The driver of a stand-on forklift leans a leg against a flat steel wall beside him, and is pushed against it when the truck brakes or turns. Soften that contact.

The padded band must cover at least 170 mm in height, centred 520 above the floor, and 350 mm along the wall. Screw holes go through the wall from 632 above the floor upward. The standing place is narrow, so take no more than 25 mm from it. No screws or hard edges where the leg touches. It must be easy to replace between rentals. Quantity: 120 a year.

A plain block of foam does this without a frame or a cover. It is 400 long, 200 high and 20 thick, cut from sheet.

The height puts its upper edge 620 above the floor, 12 mm below the first screw holes. The pad goes past the band the leg needs by 15 mm above and below, and by 25 mm at each end. The 20 mm thickness stays within the room the driver can spare.

The corners are rounded at 40 mm, because a square corner is where a glued pad starts to peel when clothing rubs past. Glue on the whole back holds it with nothing hard inside. A worn pad is scraped off and a new one stuck on.

The part in build123d (millimetres):

```python
"""Hip pad. z = 0 is its middle, 520 above the floor; y = 0 is its glued back, and the driver stands on the -y side."""

from build123d import *

def sketch(plane, *corners):
    """A polygon on that plane; a corner (u, v, r) is rounded."""
    if sum(a[0] * b[1] - b[0] * a[1] for a, b in zip(corners, corners[1:] + corners[:1])) < 0:
        corners = corners[::-1]
    face = Face(Wire.make_polygon([c[:2] for c in corners]))
    for u, v, radius in (c for c in corners if len(c) == 3):
        face = face.fillet_2d(radius, [face.vertices().sort_by_distance((u, v))[0]])
    return plane * face


def side(*corners):
    return sketch(Plane.XZ, *corners)


def rect(u0, u1, v0, v1, radius=None):
    return [(u, v, radius) if radius else (u, v) for u, v in ((u0, v0), (u1, v0), (u1, v1), (u0, v1))]


with BuildPart() as pad:
    extrude(side(*rect(-200, 200, -100, 100, 40)), 20)

result = pad.part
```
